To build landing gear from straight and bent 20 mm aluminium tube without welding, we need a joint where one tube ends square against another that runs through. The ending tube, with a wall of 1.5 mm or, at ground level, 2 mm, stops 12 mm from the through tube's axis. An M4 bolt crosses each tube, at right angles to both: one on the through tube's axis, one 26 mm out along the other. In a hard landing the ending tube at ground level pushes towards the through tube with 365 N. Four of the six joints on each machine lie at ground level, in mud and stubble. Mechanics must be able to take it apart. That makes 1,200 a year.

The landing load should not hang on a bolt. The ending tube stands on a floor inside its socket, 12 mm from the through tube's axis. Only 1.85 mm of nylon lies between that floor and the other bore, and the through tube backs it. Under the 2 mm wall the pressure is 365 / 113 mm² = 3.2 MPa.

Both bores are 20.3 mm, a sliding fit on 20 mm tube, with a small lead-in. The sleeve is 34 mm long and 28 mm across, and the socket is 25 mm deep, with walls of 3.9 and 3.4 mm. Bosses of 11 mm give the bolts flat seats.

Two crossing bores and two bolt holes would need a mould with several slides. Printed in PA12 powder the joint needs no tool, and it is tough and takes no harm from mud. The lower ones touch the ground and wear, so they are made to be replaced.

The part in FreeCAD (millimetres):

```python
"""Tee."""

import FreeCAD as App
import Part
from FreeCAD import Vector

X, Y, Z = Vector(1, 0, 0), Vector(0, 1, 0), Vector(0, 0, 1)
CLEAR = {3: 3.4, 4: 4.5, 5: 5.5, 6: 6.6, 8: 9}  # ISO 273 medium
LEAD_IN = 0.5
TEE_D = 28
TEE_HALF = 17
TEE_BORE = 20.3
SOCKET_START, SOCKET_BOLT, SOCKET_END = 12, 26, 37  # from the axis of the tube that a tee sits on


def boss(d, length, along, *places):
    return [Part.makeCylinder(d / 2, length, at, along) for at in places]


def seat(d, depth, along, at):
    """A bore with a lead-in."""
    lead_in = Part.makeCone(d / 2 + LEAD_IN, d / 2, LEAD_IN, at, along)
    bore = Part.makeCylinder(d / 2, depth - LEAD_IN, at + along * LEAD_IN, along)
    return lead_in.fuse(bore)


low = -TEE_HALF
sockets = [(1, 0)]

bolts = [Vector(0, -TEE_D / 2 - 0.5, 0)] + [Vector(side * SOCKET_BOLT, -TEE_D / 2 - 0.5, z) for side, z in sockets]

joint = Part.makeCylinder(TEE_D / 2, TEE_HALF - low, Vector(0, 0, low), Z)
joint = joint.makeFillet(2, [e for e in joint.Edges if isinstance(e.Curve, Part.Circle)])
added = boss(11, TEE_D + 1, Y, *bolts)
for side, z in sockets:
    socket = Part.makeCylinder(TEE_D / 2 - 0.5, SOCKET_END, Vector(0, 0, z), X * side)
    rim = [e for e in socket.Edges
           if isinstance(e.Curve, Part.Circle) and abs(e.Curve.Center.x - side * SOCKET_END) < 1e-6]
    added.append(socket.makeFillet(2, rim))
joint = joint.multiFuse(added).removeSplitter()

joint = joint.cut(seat(TEE_BORE, TEE_HALF - low, Z * -1, Vector(0, 0, TEE_HALF)))
for side, z in sockets:
    joint = joint.cut(seat(TEE_BORE, SOCKET_END - SOCKET_START, X * -side, Vector(side * SOCKET_END, 0, z)))
for hole in boss(CLEAR[4], TEE_D + 1, Y, *bolts):
    joint = joint.cut(hole)

result = joint.removeSplitter()
Part.show(result)
```
